- Turns a gearmotor's torque into the pull of a link that tips a robot's scoop.
- Gear shaft: 14 mm diameter, 14.5 mm long from its shoulder to its end, M4 thread in the end. Parallel key 5 mm wide, 14 mm long, standing 2.1 mm out of the shaft.
- Link: swings on an 8 mm shoulder screw with an M6 thread 9.5 mm long, 30 mm from the shaft's centre, on the side away from the gearbox.
- Torque 12 N m rated, 21 N m peak, reversing; up to 1.3 kN on the screw.
- Swing 99°, to and fro at every delivery.
- Room: 28 mm above the shaft's centre, and 20 mm along the shaft from its shoulder.
- Dry indoor air. One per robot, 4,000 a year.

A flat lever with one bore, one thread and one keyway can be cut from plate. I take 15 mm S355, laser-cut, with the bore reamed, the M6 hole tapped and the keyway broached.

The thickness comes from the shaft. At 15 mm the crank stands 0.5 mm past the shaft's end, so a washer and end screw can clamp it against the shoulder. Ordinary hot-rolled plate may come 0.6 mm thin, and the washer would then seat on the shaft and leave the crank loose. So the plate must be ordered at most 0.3 mm under size, which keeps 0.2 mm for the clamp. It also gives the M6 screw its full 9.5 mm of thread.

At peak the key carries 21 N m / 7 mm = 3.0 kN on 14 × 2.1 mm, about 102 MPa, which S355 stands.

The eye round the shaft has a 15 mm radius, which leaves 8 mm of wall. The keyway points at the link's screw, where the metal is deepest. The outer eye has a 10 mm radius, and straight tangents join the two.

CAD program (CadQuery, mm):

```python
"""Crank."""

from math import acos, cos, degrees, radians, sin
import cadquery as cq

LEAD_IN = 0.3
TILT_GEAR = dict(d=52, length=62, pilot=32, circle=43, screw=4, shaft=14, collar=3, seat=11, tip=25.5, key=5, key_l=14, hub_depth=2.3, motor=81, bearing=(15, 32, 9))  # 6002
CRANK_L = 30
CRANK_T = 15
CRANK_R = 15
LINK_R = 10


def polar(length, angle, start=(0, 0)):
    return (start[0] + length * cos(radians(angle)), start[1] + length * sin(radians(angle)))


def lever_outline(root_r, tip_r, length, angle=0):
    """Two eyes joined by their tangents."""
    flank = degrees(acos((root_r - tip_r) / length))
    tip = polar(length, angle)
    return (
        cq.Workplane("XY")
        .moveTo(*polar(root_r, angle + flank))
        .threePointArc(polar(-root_r, angle), polar(root_r, angle - flank))
        .lineTo(*polar(tip_r, angle - flank, tip))
        .threePointArc(polar(tip_r, angle, tip), polar(tip_r, angle + flank, tip))
        .close()
    )


def keyway(body, gear):
    """A hub's keyway to DIN 6885, toward +x."""
    return (
        body.pushPoints([(0, 0)])
        .rect(gear["shaft"] / 2 + gear["hub_depth"], gear["key"], centered=(False, True))
        .cutThruAll()
    )


piece = lever_outline(CRANK_R, LINK_R, CRANK_L).extrude(CRANK_T)
piece = piece.pushPoints([(0, 0)]).circle(TILT_GEAR["shaft"] / 2).cutThruAll()
piece = piece.faces("<Z").edges("%CIRCLE").edges(cq.selectors.RadiusNthSelector(0)).chamfer(LEAD_IN)
piece = keyway(piece, TILT_GEAR)
piece = piece.pushPoints([(CRANK_L, 0)]).circle(6 / 2).cutThruAll()  # M6

result = piece
```
